A plasma power source rides behind the beam of a cutting gantry, and this piece is its floor. One per machine, 60 a year.

Datum: the beam's rear face at the level of its underside; x = 0 midway between two gussets, which are welded on top of your part at x = -400 and 400 and hold it to the beam. They reach 400 mm back. Below them, at the same x, two ribs up to 45 mm deep are welded under your part, from 100 to 700 mm back. A pad under the beam stands out 85 mm to the rear, from x = 125 to 385, level with the datum, and can be welded to.

The source weighs 45 kg and covers 580 x 300 mm. Its four feet have M8 threads from below, at x = 38 ± 220 and 340 ± 110 mm back. Six cables and hoses rise side by side through the floor at x = 325, 640 mm back. They take up 118 x 16 mm and must not chafe.

Stay within 445 mm of x = 0 and 750 mm of the beam.

A flat plate does it, since the gussets supply the depth, and behind them the ribs. It is 840 mm wide, which leaves about 17 mm outside each gusset for the weld. It reaches 710 mm back: the source ends at 490, and the lines come up behind it.

At 4.8 mm, S235 plate takes the welds without much distortion, and the source's 45 kg stands mostly between the gussets. The front edge rests on the beam's pad and is welded there.

Four 9 mm holes take the source's M8 bolts from below. The lines pass through one slot, 130 x 70 mm with 12 mm corner radii. An edging strip fits round such corners and still leaves 125 mm for the 118 mm of lines. The depth gives their connectors room to be threaded through. The two rear corners are rounded to 10 mm, because people walk past them.

Outline, holes and slot are laser-cut in one setting; the plate is painted after welding.

CAD program (CadQuery, mm):

```python
"""Source deck. y = 0 is the beam's middle, so the brief's datum, the beam's rear face, is at y = 90; z = 0 is the plate's underside."""

import cadquery as cq

PLATE = 4.76
CLEAR = {3: 3.4, 4: 4.5, 5: 5.5, 6: 6.6, 8: 9, 10: 11, 12: 13.5}  # ISO 273 medium
BEAM = 180
DECK_W, DECK_X, DECK_END = 840, 1520, 800
DECK_SLOT, DECK_SLOT_AT, SLOT_R = (130, 70), (1845, 730), 12
SOURCE_AT = (1558, 430)
SOURCE_FEET = [(x, y) for x in (-220, 220) for y in (-110, 110)]


def deck(middle):
    return (
        cq.Workplane("XY", origin=(middle, BEAM / 2, 0))
        .box(DECK_W, DECK_END - BEAM / 2, PLATE, centered=(True, False, False))
        .edges("|Z and >Y")
        .fillet(10)
    )


slot = (
    cq.Workplane("XY", origin=(DECK_SLOT_AT[0] - DECK_X, DECK_SLOT_AT[1], 0))
    .rect(*DECK_SLOT)
    .extrude(PLATE)
    .edges("|Z")
    .fillet(SLOT_R)
)

result = (
    deck(0)
    .faces(">Z")
    .workplane(origin=(0, 0, PLATE))
    .pushPoints([(SOURCE_AT[0] - DECK_X + x, SOURCE_AT[1] + y) for x, y in SOURCE_FEET])
    .hole(CLEAR[8])
    .cut(slot)
)
```
